This part carries the front idler of a rubber track and slides in a fixed square guide tube, 42 mm inside with 4 mm corner radii and 256 mm deep. Measured from the tube's mouth with the track taut, the fork that holds the idler begins 77 mm outside and the idler's axis lies 212 mm outside; two M10 clamp bolts come through slots in the tube's roof 44 and 164 mm inside, and an M16 screw pushes on the inner end, all of it travelling 72 mm inward and 25 mm outward. The idler pulls inward with up to 4 kN and takes 1.4 kN upward on a kerb, in mud, and 240 are needed a year.

With the idler fully out, the kerb load acts 237 mm from the tube's mouth: 1.4 kN x 0.237 m = 332 N m. A solid 40 mm square bar carries that at about 35 MPa, and at under 50 MPa even if the section with a clamp hole took it all. Solid S235 also gives the clamp bolts their thread and the screw a face to push on.

I saw it from bright bar, which is straight and to size as bought. It is 258 mm long: pushed fully in, it stops short of the tube's end, and the fork stays 5 mm clear of the mouth.

The bar is clamped up against the roof, where square corners would foul the tube's radii, so its long edges are milled to 5 mm chamfers. The inner end has a 1 mm lead-in. Two M10 holes go right through, 17 and 137 mm from that end. The fork is welded to the other end.

The part in build123d (millimetres):

```python
"""Slide bar. Its chamfers clear the tube's inside corners; it goes in greased.

The origin is the middle of the bar's inner end; y runs out toward the fork, z up.
IDLER_Y and CLAMP_YS are places with the track taut, from the chassis's middle, which lies 334 inward of the tube's mouth.
"""

from build123d import *

IDLER_D = 204
IDLER_Y = 546
BAR = 40
BAR_L = 258
BAR_CHAMFER = 5
BAR_LEAD = 1
YOKE_T = 10
YOKE_GAP = 23
CLAMP_D = 10
CLAMP_YS = (170, 290)
YOKE_Y = IDLER_Y - IDLER_D / 2 - YOKE_GAP - YOKE_T
BAR_Y = YOKE_Y - BAR_L

with BuildPart() as bar:
    Box(BAR, BAR_L, BAR, align=(Align.CENTER, Align.MIN, Align.CENTER))
    chamfer(bar.edges().filter_by(Axis.Y), BAR_CHAMFER)
    chamfer(bar.edges().filter_by(Axis.X).group_by(Axis.Y)[0], BAR_LEAD)
    with Locations([(0, y - BAR_Y) for y in CLAMP_YS]):
        Hole(CLAMP_D / 2)  # M10

result = bar.part
```
